A drag chain brings cables and hoses to a lathe's lower slide. It lies on its side on the 45° slope and needs something to lie in.

Datum: the corner line below the chain, X to the right from the chain's fixed end, U up the slope, W off the slope.
- Chain: 135 wide (along W), 52 high, bend radius 175. Its lying run is at U 0 to 52, its free run reaches U 402. The saddle tows its free end on the left, between X −655 and 185.
- The outside of its bend gets as far as X 624.
- Fixed end: two M6 screws at X 20, W 37 and 104, driven along U.
- Support: a welded stand with its sloping edge under the right end, X 624 to 630, W −3. Its plate is 6 thick, 310 wide and 150 to 460 high.
- Below: the lower cover guide, its top at W −9.5 from U 360 up. It lies on a rib of the bed, U 381 to 411, which ends at X 385.
- Weight of chain and lines: allow 150 N.
- Coolant and chips fall here. 40 a year.

The chain needs a face under its side and a wall below its lying run, so one L-shaped fold does the whole job. The floor is 400 mm wide and holds practically the full height of the loop, free run included. The wall is 140 mm high, just over the chain's 135 mm width.

It is 630 mm long, so the bend stays on the floor at the end of the travel. As it is fixed only at the right end, I use 3 mm sheet; the upstanding wall stiffens the overhang. That alone isn't enough: the trough's own 80 N and the chain's 150 N act about 310 mm from the stand, and their 72 N·m would bend its 6 mm plate until the left end was some 10 mm lower, 7 mm of it square to the floor. The cover guide is only 6.5 mm below. So a pad 60 × 18 × 6 mm is welded under the floor near its upper left corner, X 0 to 60 and U 370 to 388. Once the floor has sunk 0.5 mm there, the pad rests on the guide, partly over the bed's rib. It ends short of the guide's screw heads, which begin at U 391, so the trough can be pushed in from the right.

Stainless 304 stands the coolant without paint, which the sliding chain would rub off. The blank is laser-cut and folded once. The chain's two M6 screws go into threads tapped straight into the wall, three turns each. At the left end of the travel over half of the chain hangs beyond the floor, but three turns hold several kN, and chain and lines weigh only 150 N. The free run slides over the floor's left edge. A square edge would wear the chain, so its upper corner is rounded to 2 mm from U 340 to 400.

The part in FreeCAD (millimetres):

```python
"""Lower trough. Y is the brief's U and Z its W; the brief's datum lies at X 1265, Y -656, Z -325.5."""

import math

import FreeCAD as App
import Part
from FreeCAD import Vector

PLATE = 3
RIGHT_X = 1900

# A drag chain about the centre of its bend
width = 135
height = 52
radius = 175
floor = -radius - height / 2
CHAIN_END = (40, 4)  # length and thickness of a chain's end plate
chain = Vector(1495, -455, -255)
lying = 230

# lower trough corner
x = chain.x - lying
u = chain.y + floor
w = chain.z - width / 2 - PLATE

# Sheet folded along a line, with an inside radius of one thickness
inside = PLATE
outside = inside + PLATE
bend = Vector(x, u + inside, w + inside)
middle = Vector(0, -math.sqrt(0.5), -math.sqrt(0.5))

a = Vector(x, u, w + 140)
b = Vector(x, u, bend.z)
c = Vector(x, bend.y, w)
d = Vector(x, u + 400, w)
e = Vector(x, u + 400, w - PLATE)
f = Vector(x, bend.y, w - PLATE)
g = Vector(x, u - PLATE, bend.z)
h = Vector(x, u - PLATE, w + 140)

section = Part.Wire([
    Part.LineSegment(a, b).toShape(),
    Part.Arc(b, bend + middle * inside, c).toShape(),
    Part.LineSegment(c, d).toShape(),
    Part.LineSegment(d, e).toShape(),
    Part.LineSegment(e, f).toShape(),
    Part.Arc(f, bend + middle * outside, g).toShape(),
    Part.LineSegment(g, h).toShape(),
    Part.LineSegment(h, a).toShape(),
])
trough = Part.Face(section).extrude(Vector(RIGHT_X - 5 - x, 0, 0))

# Tapped holes for the two M6 bolts that come with the chain's end
holes = [
    Part.makeCylinder(6 / 2, PLATE + 2, Vector(x + CHAIN_END[0] / 2, u + 1, z), Vector(0, -1, 0))
    for z in (chain.z - width / 4, chain.z + width / 4)
]

# Pad welded under the floor, to rest on the lower cover guide; it passes beside the guide's screw heads
PAD = (60, 18, 6)
pad = Part.makeBox(*PAD, Vector(x, u + 370, w - PLATE - PAD[2]))

# The chain's free run slides over the floor's left edge, so the upper corner is rounded there
EDGE_RADIUS = 2
corner = Vector(x, u + 340, w)
below = corner - Vector(0, 0, EDGE_RADIUS)
beside = corner + Vector(EDGE_RADIUS, 0, 0)
depth = EDGE_RADIUS * (1 - math.sqrt(0.5))
rounding = Part.Face(Part.Wire([
    Part.LineSegment(below, corner).toShape(),
    Part.LineSegment(corner, beside).toShape(),
    Part.Arc(beside, corner + Vector(depth, 0, -depth), below).toShape(),
])).extrude(Vector(0, 60, 0))

result = trough.fuse(pad).cut([*holes, rounding])
Part.show(result)
```
